A robot-shaped kiosk needs the dark front of its head, which hides the inside but leaves the thermal imager (8 to 14 µm) and camera a free view, and lets a 2.4 GHz antenna on its back radiate. From the middle of the head's underside, the flat steel front has corners at (±116, 0), (±161, 191) and (±80, 284), rounded 30, 14 and 14, and the sensors look out through a round-ended surround whose boss, 40.4 x 19.4 mm and 3 high, comes forward from behind at 228 up. It is indoors at 10 to 35 °C, with no visible fixings, 300 a year.

Steel would block the antenna, and a plastic sheet blocks the imager. So the face is black acrylic with a hole for the sensors.

It is laser cut from 3 mm sheet, which brings its front level with the surround's 3 mm boss. The slot is 41 x 20, 0.3 mm clear all round the boss. The surround is glued to the face's back, and its 49 x 28 flange, 0.4 mm clear all round in a slot in the steel, places the face's upper part on the head. It doesn't square the face: the flange's straight sides are only 21 mm long, so the 0.4 mm lets the lower edge, 218 mm further down, swing 218 x 0.4 / 10.5 = 8 mm to either side. A 10 mm gauge hooked over the head's edge at each lower side therefore sets the rim before the tape touches the steel.

The outline follows the head's six sides 10 mm inside the edge. That leaves an even steel rim and makes the face 264 high and 300 wide, with corners of R20 below and R4 elsewhere.

It has no screw holes: foam tape holds it from behind. From 20 to 35 °C the 300 mm width grows by 300 x 0.00007 x 15 = 0.3 mm, which the tape gives in shear and fixed screws would resist.

CAD program (OpenSCAD, mm):

```openscad
// Face. Black acrylic, cut out for the sensor surround, because acrylic blocks the imager's wavelengths.

$fn = 192;

ACRYLIC = 3;
OVAL_W = 41; // sensor window
OVAL_H = 20;
HEAD_H = 284;
HEAD_CORNERS = [[116, 0, 30], [161, 191, 14], [80, HEAD_H, 14]]; // x, y, radius
FACE_INSET = 10;
SENSOR_Y = 228;

eps = 0.01;

function xy(corner) = [corner.x, corner.y];

// Unit normal to the left of the edge from a to b.
function left(a, b) = let (d = (b - a) / norm(b - a)) [-d.y, d.x];

// Where the corner lands when both its edges move to their left.
function beside(before, at, after, by) =
    let (first = left(before, at), second = left(at, after))
    at + (first + second) * by / (1 + first * second);

// All corners of a symmetric outline, given its right half from the bottom up.
function ring(half) = concat(
    half,
    [for (k = [len(half) - 1 : -1 : 0]) [-half[k].x, half[k].y, half[k][2]]]
);

// A convex outline with rounded corners; the inset shrinks each radius about its centre.
module outline(half, inset = 0) {
    whole = ring(half);
    n = len(whole);
    hull()
        for (k = [0 : n - 1]) {
            radius = whole[k][2];
            translate(beside(xy(whole[(k + n - 1) % n]), xy(whole[k]), xy(whole[(k + 1) % n]), radius))
                circle(r = radius - inset);
        }
}

module slot(width, height) {
    hull()
        for (side = [-1, 1])
            translate([side * (width - height) / 2, 0])
                circle(d = height);
}

difference() {
    linear_extrude(ACRYLIC)
        outline(HEAD_CORNERS, FACE_INSET);
    translate([0, SENSOR_Y, -eps])
        linear_extrude(ACRYLIC + 2 * eps)
            slot(OVAL_W, OVAL_H);
}
```
